A rocker in a robot's undercarriage links a drive wheel, a pivot and a caster. Datum: the floor under the wheel's axle; (forward, up) in mm.

- Axle (0, 82.5): a bearing housing outboard and a gearbox inboard, both with 60 mm spigots, share four M6 screws on a 78 mm circle. The wheel's middle is 37.5 mm outboard of the housing's mounting face.
- Pivot (130, 58): welded boss, 30 mm across.
- Caster: welded level pad, 84 mm long, at (250, 100 to 108), with a slot 30.4 mm long.
- Springs: welded 4 mm seat at (-84, 86 to 90).
- Damper: M6 pin at (68, 160).
- Travel 3.5 degrees each way, ended by 20 mm buffers with tops at (-62, 48) and (312, 112).
- Fixed shelf, top at 104, from 298 forward.
- Wheel load 350 N, three times that in jolts.
- Left and right; 300 a year.

All the interfaces lie in one upright plane, so the arm is a flat plate of S235, to which boss, pad and seat can be welded. It is laser cut; then the 60 mm seat is bored, and the M6 holes are drilled in a jig that stands in it. It has no hand, so one part serves both sides.

The thickness follows from twist. The wheel stands 42.5 mm outboard of the plate's middle, so a jolt of 1,050 N twists it with 45 N m. Beside the pivot's hole, ignoring the boss, 10 mm steel sees about 41 MPa of shear; 5 mm would see 163 MPa and yield.

A 30 mm tab locates the caster's pad, a slot in the tail locates the spring seat, and a horn reaches up to the damper's pin. Both stop faces are cut at 3.5 degrees, so they land flat on their buffers at the end of travel. Two 8 mm holes hold the plate down for boring.

The model, in OpenSCAD:

```openscad
// Swing arm. Drawn flat, x forward and y up from the floor. Its tab locates the caster's pad, the slot in its tail the springs' seat; its horn works the damper.

$fn = 96;

WHEEL_D = 165;
AXLE_Z = WHEEL_D / 2;
CASTER_H = 100;
CASTERS = [[250, 158], [250, -158], [-300, 142], [-300, -142]];
CASTER_PLATE = [84, 68];
ARM_T = 10;
ARM_R = 47;
ARM_TRAVEL = 3.5;
ARM_BORE = 60;
ARM_PCD = 78;
ARM_TAIL_Z = 104;  // top of its tail
ARM_WAIST = [33, 96];  // under and over the pivot
ARM_NOSE_Z = 138;  // top over the caster
ARM_TAB = 30;
CASTER_PAD_T = 8;
ARM_TOOL_HOLES = [[-56, 74], [180, 110]];  // by which it is screwed down for boring
ARM_TOOL_HOLE = 8;
PIVOT = [130, 58];
PIVOT_BOSS = [30, 28];
BUFFER = [20, 8, 10];  // across, high, stud
BUFFERS_X = [-62, 312];  // under the arm's tail and nose
SPRING_FITTED = 46;
SEAT_SIZE = [44, 26];
SEAT_T = 4;
SEAT_X = -84;
HORN_R = 12;
DAMPER_PINS_X = [-52, 68];
DAMPER_Z = 160;
BASE_T = 4;
BELLY_Z = 36;
SHELF_TOP = CASTER_H + BASE_T;
BELLY_TOP = BELLY_Z + BASE_T;
CLEAR_6 = 6.6;  // ISO 273 medium

function span(size, middle = 0) = [middle - size / 2, middle + size / 2];

function ring(pcd, count = 4, start = 45) =
    [for (k = [0 : count - 1]) pcd / 2 * [cos(start + k * 360 / count), sin(start + k * 360 / count)]];

function turn(v, angle) = [v[0] * cos(angle) - v[1] * sin(angle), v[0] * sin(angle) + v[1] * cos(angle)];

function xy(p) = [p[0], p[1]];
function unit(v) = v / norm(v);

// The arc that rounds corner p, between its neighbours a and b.
function corner(a, p, b, r) =
    let (
        u = unit(a - p),
        v = unit(b - p),
        angle = acos(u * v),
        centre = p + unit(u + v) * r / sin(angle / 2),
        first = p + u * r / tan(angle / 2) - centre,
        sweep = sign(u[1] * v[0] - u[0] * v[1]) * (180 - angle),
        steps = max(2, ceil(abs(sweep) * $fn / 360))
    )
    [for (i = [0 : steps]) centre + turn(first, sweep * i / steps)];

// A closed outline through [u, v] or [u, v, corner radius].
module outline(points) {
    n = len(points);
    polygon([
        for (i = [0 : n - 1])
            let (p = points[i])
            each len(p) > 2
                ? corner(xy(points[(i + n - 1) % n]), xy(p), xy(points[(i + 1) % n]), p[2])
                : [p]
    ]);
}

module block(xs, ys) {
    translate([xs[0], ys[0]])
        square([xs[1] - xs[0], ys[1] - ys[0]]);
}

module bores(d, spots) {
    for (p = spots)
        translate(p)
            circle(d = d);
}

BUFFERS = [[BUFFERS_X[0], BELLY_TOP], [BUFFERS_X[1], SHELF_TOP]];

// The edge of the arm that lands flat on the rear (0) or front (1) buffer once the arm has swung nose down by angle.
function stop_face(k, angle) =
    [for (end = span(BUFFER[0] + 4, BUFFERS[k][0]))
        PIVOT + turn([end, BUFFERS[k][1] + BUFFER[1]] - PIVOT, angle)];

SEAT_Z = BELLY_TOP + SPRING_FITTED;

under = ARM_WAIST[0];
over = ARM_WAIST[1];
top = AXLE_Z + ARM_R;
seat = CASTER_H + CASTER_PAD_T;
pad_rear = span(CASTER_PLATE[0], CASTERS[0][0])[0];
pad_front = span(CASTER_PLATE[0], CASTERS[0][0])[1];
tab_rear = span(ARM_TAB, CASTERS[0][0])[0];
tab_front = span(ARM_TAB, CASTERS[0][0])[1];
horn_rear = span(2 * HORN_R, DAMPER_PINS_X[1])[0];
horn_front = span(2 * HORN_R, DAMPER_PINS_X[1])[1];
horn_top = DAMPER_Z + HORN_R;
tail = stop_face(0, -ARM_TRAVEL);
nose = stop_face(1, ARM_TRAVEL);
heel = [pad_front, nose[1][1] - (nose[1][0] - pad_front) * tan(ARM_TRAVEL)];  // the front stop face runs back to the pad, to clear the shelf on a squeezed buffer

module arm() {
    linear_extrude(height = ARM_T, center = true)
        difference() {
            outline([
                tail[0], tail[1],
                [-20, under, 40],
                [PIVOT[0] + 14, under, 25],
                [pad_rear - 6, seat, 10],
                [tab_rear, seat],
                [tab_rear, CASTER_H + 1],
                [tab_front, CASTER_H + 1],
                [tab_front, seat],
                [pad_front, seat],
                heel, nose[1],
                [nose[1][0], ARM_NOSE_Z - 3, 4],
                [pad_front, ARM_NOSE_Z, 40],
                [pad_rear - 13, ARM_NOSE_Z, 40],
                [PIVOT[0] + 5, over, 30],
                [horn_front + 12, over + 12, 15],
                [horn_front, horn_top, HORN_R - 2],
                [horn_rear, horn_top, HORN_R - 2],
                [horn_rear - 8, top, 15],
                [-30, top, 30],
                [tail[0][0] + 14, ARM_TAIL_Z, 10],
                [tail[0][0], ARM_TAIL_Z, 4]
            ]);
            block(span(SEAT_SIZE[0], SEAT_X), span(SEAT_T + 0.3, SEAT_Z + SEAT_T / 2));
            bores(ARM_BORE, [[0, AXLE_Z]]);
            bores(CLEAR_6, [for (p = ring(ARM_PCD)) [0, AXLE_Z] + p]);
            bores(CLEAR_6, [[DAMPER_PINS_X[1], DAMPER_Z]]);
            bores(PIVOT_BOSS[0] + 0.2, [PIVOT]);
            bores(ARM_TOOL_HOLE, ARM_TOOL_HOLES);
        }
}

arm();
```
